A quadcopter for schools gets a propeller guard of two rings, one above the other. This job is the lower one, which also ties the guard to the motors.

From the craft's centre, the motor axes are at (±75, ±75) and the blades reach 62 mm from them, about 20 mm above the ring. Eight posts, 5 mm across flats with M3 ends, stand on the ring: four on the diagonals at 176 mm, four at 145 mm on the x and y axes. On each diagonal, at 123.6 mm, an M3 screw clamps the ring into a 2 mm gap between motor pad and guard spoke. The spoke, of aluminium 7 mm wide and 3 mm thick, runs on under the ring to the corner post and is screwed to it through the ring.

The craft flies into walls at up to 0.8 m/s. The guard must give and recover, leave no splinters and stay light. The locker allows 330 mm across. 600 a year; no money for a mould.

Walls call for a material that yields without splintering, so the ring is clear polycarbonate. The clamping gap makes it 2 mm thick. It is routed from sheet, which needs no mould; a laser would yellow the edges.

The outline is a rounded square of 297 mm, 7 mm wide, centred on the posts. Its corners run 70 mm from the motor axes, so the inner edge stays 4.5 mm outside the blade tips in plan. The band weighs about 1,040 × 7 × 2 × 0.0012 = 17 g; in aluminium it would be 41 g.

Four tongues, also 7 mm wide, run in along the diagonals to the clamping screws and tie the ring to the motors. It is the spokes under them that hold the corners in place: at equal width, a spoke is (71,000 × 3³) / (2,300 × 2³) = about 100 times as stiff against bending up or down, so the ring must not be flown without them. Where the tongues join the ring, 2 mm fillets ease the corners, and a 3 mm cutter can reach them. One closed piece has no joints to work loose.

The part in build123d (millimetres):

```python
"""Lower guard ring. Four clear tongues run in to the motor pads, over the black spokes."""

import math
from build123d import *

M3_CLEAR = 3.2
MOTOR_XY = 75.0
MOTOR_U = MOTOR_XY * math.sqrt(2)
ARMS = {"front right": 225, "rear right": 135, "rear left": 45, "front left": 315}
PAD_BOLT = 17.5
GUARD_R, RING_W, RING_T, SPOKE_W = 70.0, 7.0, 2.0, 7.0
GUARD_HALF = MOTOR_XY + GUARD_R
CORNER_U = MOTOR_U + GUARD_R
BOLT_U = MOTOR_U + PAD_BOLT


def each_arm(*places):
    return [Rot(0, 0, angle) * place for angle in ARMS.values() for place in places]


CORNER_POSTS = each_arm(Pos(CORNER_U, 0))
SIDE_POSTS = [Rot(0, 0, angle) * Pos(GUARD_HALF, 0) for angle in (0, 90, 180, 270)]


def ring_sketch():
    with BuildSketch() as ring:
        RectangleRounded(2 * GUARD_HALF + RING_W, 2 * GUARD_HALF + RING_W, GUARD_R + RING_W / 2)
        RectangleRounded(2 * GUARD_HALF - RING_W, 2 * GUARD_HALF - RING_W, GUARD_R - RING_W / 2, mode=Mode.SUBTRACT)
    return ring.sketch


with BuildPart() as ring:
    with BuildSketch() as flat:
        add(ring_sketch())
        with Locations(*each_arm(Pos((BOLT_U + CORNER_U - 1) / 2, 0))):
            SlotCenterToCenter(CORNER_U - 1 - BOLT_U, SPOKE_W)
        fillet([v for v in flat.vertices() if any((Vector(v) - post.position).length < RING_W for post in CORNER_POSTS)], 2)
        with Locations(*CORNER_POSTS, *SIDE_POSTS, *each_arm(Pos(BOLT_U, 0))):
            Circle(M3_CLEAR / 2, mode=Mode.SUBTRACT)
    extrude(amount=RING_T)

result = ring.part
```
